- Closes the open side of a robot's forearm against rain. At the wrist it also keeps the leads, which cross over it, off a turning belt pulley.
- Datum: the elbow's axis, x toward the wrist, on the forearm's rim.
- Rim: radius 46 round x 0, narrowing to ±28 at x 110, straight from there, and radius 43 round the wrist at x 430. The corners between these are rounded to a radius of 30.
- M3 threads at (−29, ±30), (150, ±24), (280, ±24), (468, 0) and (411, ±33).
- Pulley: radius 23.3 round the wrist's axis, 1 mm below the rim; its belt reaches a radius of 25, and its two runs go on toward the elbow, past the leads, about 20 mm to each side of the x axis.
- A cable tube, Ø18, turns on the wrist's axis and comes up through the cover.
- Four leads, 1.8 to 3 mm thick, rise from inside the forearm on the elbow's side of the pulley. A dome of radius 43 shuts them in above.
- 60 a year.

Nothing presses on this cover, so it is a flat 2 mm sheet of 5052-H32, laser-cut to the forearm's outline and painted. Its nine screws and a sealant on the rim keep rain out.

The wrist end needs more thought. The tube gets a 20 mm hole, 1 mm clear all round. That is too narrow for a lead to drop through to the pulley, which turns 1 mm below the sheet.

The leads come up through a 13 mm hole of their own, centred 33.5 mm from the wrist's axis toward the elbow. Its near edge is then 27 mm from the axis, 2 mm beyond the belt on the pulley. Its far edge is at 40 mm, which leaves 3 mm for the dome's wall to stand and seal on. The belt's two runs pass the hole 13 mm off on either side. The solid sheet between the two holes is the guard.

The leads stir in their hole as the tube turns, and on the sharp edges that a laser leaves they could chafe through. So a countersink breaks both edges by 0.3 mm before painting. The hole's rim is then still 1.7 mm beyond the belt, and the dome's wall keeps 2.7 mm to seal on.

The part in CadQuery (millimetres):

```python
"""Forearm cover. At the wrist it lies between the pulley and the leads, as their guard."""

import math
import cadquery as cq

CLEAR = {3: 3.4, 4: 4.5, 5: 5.5, 6: 6.6, 8: 9}  # ISO 273 clearance holes


def sin(degrees):
    return math.sin(math.radians(degrees))


def cos(degrees):
    return math.cos(math.radians(degrees))


def polar(radius, degrees, centre=(0, 0)):
    return centre[0] + radius * cos(degrees), centre[1] + radius * sin(degrees)


def circle(diameter, count, start=0, centre=(0, 0)):
    """The points of a bolt circle."""
    return [polar(diameter / 2, start + 360 * k / count, centre) for k in range(count)]


def mirrored(points):
    """Points above the x axis, and their images below it in the order that closes an outline."""
    return [*points, *[(x, -y) for x, y in reversed(points) if y]]


FORE_LENGTH = 430
COVER_T = 2
WRIST_TUBE_OD = 18
FORE_ROOT_R = 46
FORE_HALF = 28
FORE_TAPER = 110
FORE_END_R = 43
FORE_SCREWS, WRIST_DOME_SCREWS = mirrored([(-29, 30), (150, 24), (280, 24)]), circle(76, 3, 0, (FORE_LENGTH, 0))
WRIST_WAY_X, WRIST_WAY_D = -33.5, 13  # where the leads pass the forearm's cover, beyond the pulley
WRIST_WAY_BREAK = 0.3  # off both edges of that hole, so that they don't chafe the leads


def fore_outline():
    """The forearm's outline, its four inner corners still sharp."""
    outward = math.degrees(math.acos((FORE_ROOT_R - FORE_HALF) / FORE_TAPER))
    root = polar(FORE_ROOT_R, outward)  # where the tapered side leaves the root's arc
    neck = (FORE_ROOT_R - FORE_HALF * sin(outward)) / cos(outward)  # where it meets the straight side
    wrist = FORE_LENGTH - math.sqrt(FORE_END_R**2 - FORE_HALF**2)
    return (
        cq.Workplane("XY")
        .moveTo(*root)
        .lineTo(neck, FORE_HALF)
        .lineTo(wrist, FORE_HALF)
        .threePointArc((FORE_LENGTH + FORE_END_R, 0), (wrist, -FORE_HALF))
        .lineTo(neck, -FORE_HALF)
        .lineTo(root[0], -root[1])
        .threePointArc((-FORE_ROOT_R, 0), root)
        .close()
    )


cover = (
    fore_outline()
    .extrude(COVER_T)
    .edges("|Z")
    .edges(cq.selectors.BoxSelector((FORE_TAPER - 10, -50, -1), (FORE_LENGTH, 50, COVER_T + 1)))
    .fillet(30)
)

holes = (
    cq.Workplane("XY")
    .pushPoints([(FORE_LENGTH, 0)])
    .circle(WRIST_TUBE_OD / 2 + 1)
    .pushPoints([(FORE_LENGTH + WRIST_WAY_X, 0)])
    .circle(WRIST_WAY_D / 2)
    .pushPoints(FORE_SCREWS + WRIST_DOME_SCREWS)
    .circle(CLEAR[3] / 2)
    .extrude(COVER_T)
)

result = (
    cover.cut(holes)
    .edges("%CIRCLE")
    .filter(lambda edge: abs(edge.radius() - WRIST_WAY_D / 2) < 0.01)
    .chamfer(WRIST_WAY_BREAK)
)
```
